- Stiffens the corner of a gantry's end carriage against twist. The carriage is a level plate, 234 mm wide and 19 mm thick, with an upright plate along its inner edge.
- Datum: the corner line between the level plate's top and the upright's outer face, starting at the back of a cross rib.
- A service platform hangs on the upright with about 6 kN, 87 mm inward of the rail that carries the carriage.
- Screw heads of the rear rail block begin 577 mm along the corner. They lie 53 to 106 mm out from it and must stay open to a key.
- A landing plate passes 84 mm above the level plate near the far end.
- Steel neighbours, indoors. 60 a year.

The load is a torque of 6 kN × 87 mm = 0.52 kN·m, and an open plate is poor at that. The level plate alone has a torsion constant of 234 × 19³ / 3 = 0.54 × 10⁶ mm⁴.

A closed section is the cheap answer. S235 tube of 101.6 × 76.2 × 9.53 mm gives 4A²t / p = 4.5 × 10⁶ mm⁴, eight times as much. Shear stress in its wall is under 5 MPa, so stiffness sets the section.

It lies in the corner on its wide side, welded to both plates and the rib. Its 76.2 mm height passes 8 mm under the landing. Sawn to 565 mm, it ends 12 mm before the screw heads, which it would otherwise cover.

CAD program (build123d, mm):

```python
"""Saddle tube. Closes the end carriage's section, so that the platform's weight doesn't twist the rear block on its rail.
Drawn about its own middle, x along the corner, y out from the upright and z up; the corner line starts at x = -282.5, y = -50.8, z = -38.1."""

import math
from collections import namedtuple
from build123d import *

Tube = namedtuple("Tube", "w h wall")
PITCH = {3: 0.5, 4: 0.7, 5: 0.8, 6: 1, 8: 1.25, 10: 1.5, 12: 1.75, 16: 2, 20: 2.5}
TAP_DRILL = {3: 2.5, 4: 3.3, 5: 4.2, 6: 5, 8: 6.8, 10: 8.5, 12: 10.2, 16: 14}
LEAD_IN = 0.5
SADDLE_TUBE, SADDLE_TUBE_L = Tube(101.6, 76.2, 9.53), 565  # from the rear gusset to the screws of the rear block
SIDES = {sign + axis: Vector(*(float(sign + "1") * (a == axis) for a in "XYZ")) for sign in "+-" for axis in "XYZ"}


def plane(side, level=0, point=(0, 0)):
    """The plane that looks toward side at level; point gives the other two coordinates in the order x, y, z."""
    origin = list(point)
    origin.insert("XYZ".index(side[1]), level)
    return Plane(tuple(origin), x_dir=(0, 1, 0) if side[1] == "X" else (1, 0, 0), z_dir=SIDES[side])


def outline(points, d):
    """The taut outline round circles of diameter d at points."""
    middle = [sum(c) / len(points) for c in zip(*points)]
    with BuildSketch() as sketch:
        if len(points) == 1:
            with Locations(*points):
                Circle(d / 2)
        elif len(points) == 2:
            SlotCenterPoint(tuple(middle), points[0], d)
        else:
            Polygon(*sorted(points, key=lambda p: math.atan2(p[1] - middle[1], p[0] - middle[0])), align=None)
            offset(amount=d / 2)
    return sketch.sketch


def machine(cuts):
    """Takes machined features from the part being built. A face or pocket is the outline round its points; a bore, seat (a fitting
    bore with a lead-in), hole, sink (counterbore), ream or tap, the last two also blind, stands at each point. Each but a seat clears `above` over its level too."""
    for cut in cuts:
        on = plane(cut.side, cut.level)
        points = [tuple(on.to_local_coords(plane(cut.side, cut.level, p).origin))[:2] for p in cut.points]
        if cut.kind in ("face", "pocket"):
            extrude(on.offset(-cut.depth) * outline(points, cut.d), cut.depth + cut.above, dir=on.z_dir, mode=Mode.SUBTRACT)
            continue
        r = cut.d / 2
        profile = [(r, cut.above), (r, -cut.depth)]
        if cut.kind == "seat":
            profile = [(r + LEAD_IN, 0), (r, -LEAD_IN), (r, -cut.depth)]
        elif cut.kind == "blind tap":
            profile += [(TAP_DRILL[cut.d] / 2, -cut.depth), (TAP_DRILL[cut.d] / 2, -cut.depth - 2 * PITCH[cut.d])]
        drill_point = 0.3 * cut.d if cut.kind == "blind ream" else 0
        tool = turned([(0, profile[0][1]), *profile, (0, profile[-1][1] - drill_point)])
        add([on * Pos(*p) * tool for p in points], mode=Mode.SUBTRACT)


def turned(profile, cuts=()):
    """A profile (r, z) revolved about z."""
    with BuildPart() as part:
        with BuildSketch(Plane.XZ):
            Polygon(*profile, align=None)
        revolve(axis=Axis.Z)
        machine(cuts)
    return part.part


tube = SADDLE_TUBE
length = SADDLE_TUBE_L
cuts = ()

with BuildPart() as part:
    with BuildSketch(Plane.YZ):
        RectangleRounded(tube.w, tube.h, 2 * tube.wall)
        RectangleRounded(tube.w - 2 * tube.wall, tube.h - 2 * tube.wall, tube.wall, mode=Mode.SUBTRACT)
    extrude(amount=length / 2, both=True)
    machine(cuts)

result = part.part
```
